A table ornament needs the panel that closes its case from above and frames an oval lid. 120 are needed a year. Heights count from the top of the walls, other places from the middle of the case.

- The walls measure 94 x 60 mm outside and 91 x 57 mm inside.
- Four M1.2 countersunk screws come through the two long walls, at 27.3 mm to each side and 1.4 mm down. A clockmaker must be able to undo them.
- The lid's frame is soldered on. Its oval spigot is 48.84 x 38.64 mm and 0.6 mm deep, and its rim covers 52.6 x 42.4 mm.
- Two flat-backed floral mounts are soldered on, 32 mm to the left and right.
- At the middle of the front wall, a clock reaches up to 1.45 mm below the wall tops.
- For winding, the box is laid back on its rear top edge, which then bears about 5 N.
- The visible face needs fine ornament, and the joint with the walls should not show.

Fine ornament over a whole face, at this number, points to investment casting in brass.

The plate overhangs the walls by 0.4 mm, which hides the joint and puts a continuous edge on the table when the box lies back. A step 0.6 mm deep drops between the walls with 0.25 mm of room on each side, and stays clear of the clock.

The border rises toward the middle, so it would be a thick band round a thin field. A hollow 0.6 mm deep under it leaves 1.1 to 1.4 mm, close to the field's 1.05 mm, between two ribs 0.9 and 1 mm wide, for an even casting. Lattice relief stands only 0.15 mm high, and its level top carries the floral mounts.

Only four lugs go deeper, 4 mm wide, with blind M1.2 threads 2.2 mm deep, tapped in a jig. They are filed to fit between the walls. The 49 x 38.8 mm opening centres the lid's frame within 0.08 mm a side. A casting can be 0.25 mm out over that length, so the opening is milled to size.

The part in CadQuery (millimetres):

```python
"""Top panel. z counts from the foot of the closed box, so the tops of the walls lie at z = 50.2."""

import math
import cadquery as cq

CASE_W, CASE_D, WALL_T, EAVE_Z = 94, 60, 1.5, 50.2
TOP_Z, FIELD_Z, CREST_Z, EAVE, BORDER_W, EGG_PITCH, LATTICE = 49.6, 50.8, 51.6, 0.4, 5.7, 2.6, 3.6
CASE_SCREW_X = 27.3
CASE_SCREW_Z = 48.8
BEZEL = (26.3, 21.2)
THREAD_D, THREAD_DEPTH, THREAD_PITCH = 1.2, 2.2, 0.25


def polar(r, angle, about=(0, 0)):
    return about[0] + r * math.cos(math.radians(angle)), about[1] + r * math.sin(math.radians(angle))


def row(length, pitch):
    """Places at that pitch, centred within the length."""
    count = int(length / pitch)
    return [(k - (count - 1) / 2) * pitch for k in range(count)]


def block(x, y, z):
    size = abs(x[1] - x[0]), abs(y[1] - y[0]), abs(z[1] - z[0])
    return cq.Workplane("XY", origin=(min(x), min(y), min(z))).box(*size, centered=False)


def tapped_hole(r, deep, pitch, lead=0.3):
    """A blind thread along +y, with two pitches of core hole below it that end in the drill's point."""
    core, floor = r - pitch / 2, deep + 2 * pitch
    return (
        cq.Workplane("XY")
        .polyline([(0, -lead), (r, -lead), (r, deep), (core, deep), (core, floor), (0, floor + 0.6 * core)])
        .close()
        .revolve(360, (0, 0), (0, 1))
    )


def leaf(length, r, tip=0.12):
    """A leaf, lobe, egg or feather along x: a round end of radius r about the origin that tapers to a small one at length. Its seam is toward -z."""
    a = math.degrees(math.acos((r - tip) / length))
    return (
        cq.Workplane("XZ")
        .moveTo(-r, 0)
        .threePointArc(polar(r, -90 - a / 2), polar(r, -a))
        .lineTo(*polar(tip, -a, (length, 0)))
        .threePointArc(polar(tip, -a / 2, (length, 0)), (length + tip, 0))
        .close()
        .revolve(360, (0, 0), (1, 0))
    )


TOP_LUGS = [(x, side) for x in (-CASE_SCREW_X, CASE_SCREW_X) for side in (-1, 1)]
TOP_INSIDE = (CASE_W / 2 - WALL_T - 0.05, CASE_D / 2 - WALL_T - 0.05)

w, d = CASE_W / 2, CASE_D / 2
field, brow, ground, run = (w - BORDER_W, d - BORDER_W), FIELD_Z + 0.2, FIELD_Z - 0.15, BORDER_W - 1
spots = [(i * LATTICE / 2, j * LATTICE / 2) for i in range(-23, 24) for j in range(-13, 14) if (i + j) % 2 == 0]
diamond = math.sqrt(2) * (LATTICE / 2 - 0.35)
lattice = (
    cq.Sketch()
    .push([p for p in spots if math.hypot(p[0] / (BEZEL[0] - 1), p[1] / (BEZEL[1] - 1)) > 1])
    .rect(diamond, diamond, angle=45)
    .reset()
    .ellipse(BEZEL[0] - 0.3, BEZEL[1] - 0.3)
    .clean()
    .ellipse(BEZEL[0] - 1.8, BEZEL[1] - 1.8, mode="s")
    .rect(2 * field[0] - 0.4, 2 * field[1] - 0.4, mode="i")
    .clean()
)
# each egg of the border lies in a raised shell
shell = (
    cq.Workplane("XY", origin=(0, 0, -0.02))
    .slot2D(run - 0.1, EGG_PITCH - 0.1)
    .extrude(0.3, taper=47)
    .cut(cq.Workplane("XY", origin=(0, 0, -0.02)).slot2D(run - 1.6, EGG_PITCH - 1.6).extrude(0.3, taper=-47))
)
egg = [shell.val(), leaf(2.1, 0.47, 0.4).translate((-1, 0, -0.1)).val()]

relief = cq.Workplane("XY", origin=(0, 0, ground)).placeSketch(lattice).extrude(FIELD_Z - ground).solids().vals()
tilt = math.degrees(math.atan((CREST_Z - brow) / run))
for turn, length, reach in ((0, CASE_W, d), (90, CASE_D, w), (180, CASE_W, d), (270, CASE_D, w)):
    slope = cq.Location((0, 0, 0), (0, 0, 1), turn) * cq.Location(
        (0, 0.2 + run / 2 - reach, (brow + CREST_Z) / 2), (1, 0, 0), tilt
    )
    for x in row(length - 2 * run, EGG_PITCH):
        place = slope * cq.Location((x, 0, 0), (0, 0, 1), 90)
        relief += [shape.moved(place) for shape in egg]
relief += (
    cq.Workplane("XY", origin=(0, 0, brow + 0.05))
    .rarray(2 * (w - 2.7), 2 * (d - 2.7), 2, 2)
    .sphere(1, combine=False)
    .vals()
)

top = block((-w - EAVE, w + EAVE), (-d - EAVE, d + EAVE), (EAVE_Z, brow)).faces(">Z").edges().chamfer(0.2)
top = top.union(
    cq.Workplane("XY", origin=(0, 0, brow))
    .rect(2 * (w - 0.2), 2 * (d - 0.2))
    .workplane(offset=CREST_Z - brow)
    .rect(2 * (w - 0.2 - run), 2 * (d - 0.2 - run))
    .loft(ruled=True)
)
top = top.union(block(*[(0.2 - reach, reach - 0.2) for reach in TOP_INSIDE], (TOP_Z, EAVE_Z)))
top = top.cut(block((-field[0], field[0]), (-field[1], field[1]), (ground, CREST_Z + 1)))
# hollow under the border, for an even wall
top = top.cut(
    cq.Workplane("XY", origin=(0, 0, TOP_Z))
    .rect(2 * TOP_INSIDE[0] - 2.4, 2 * TOP_INSIDE[1] - 2.4)
    .rect(2 * field[0] + 1.8, 2 * field[1] + 1.8)
    .extrude(EAVE_Z - TOP_Z)
)
for x, side in TOP_LUGS:  # filed to fit between the walls
    top = top.union(
        block((x - 2, x + 2), (side * TOP_INSIDE[1], side * (TOP_INSIDE[1] - 3.6)), (CASE_SCREW_Z - 1.3, EAVE_Z))
    )
top = top.cut(cq.Workplane("XY", origin=(0, 0, TOP_Z)).ellipse(BEZEL[0] - 1.8, BEZEL[1] - 1.8).extrude(3))

thread = tapped_hole(THREAD_D / 2, THREAD_DEPTH, THREAD_PITCH)
for x, side in TOP_LUGS:
    inward = thread.rotate((0, 0, 0), (0, 0, 1), 180 if side > 0 else 0)
    top = top.cut(inward.translate((x, side * TOP_INSIDE[1], CASE_SCREW_Z)), clean=False)

# each face of the ornament stays as it is drawn
result = top.union(cq.Workplane("XY").newObject(relief), clean=False)
```
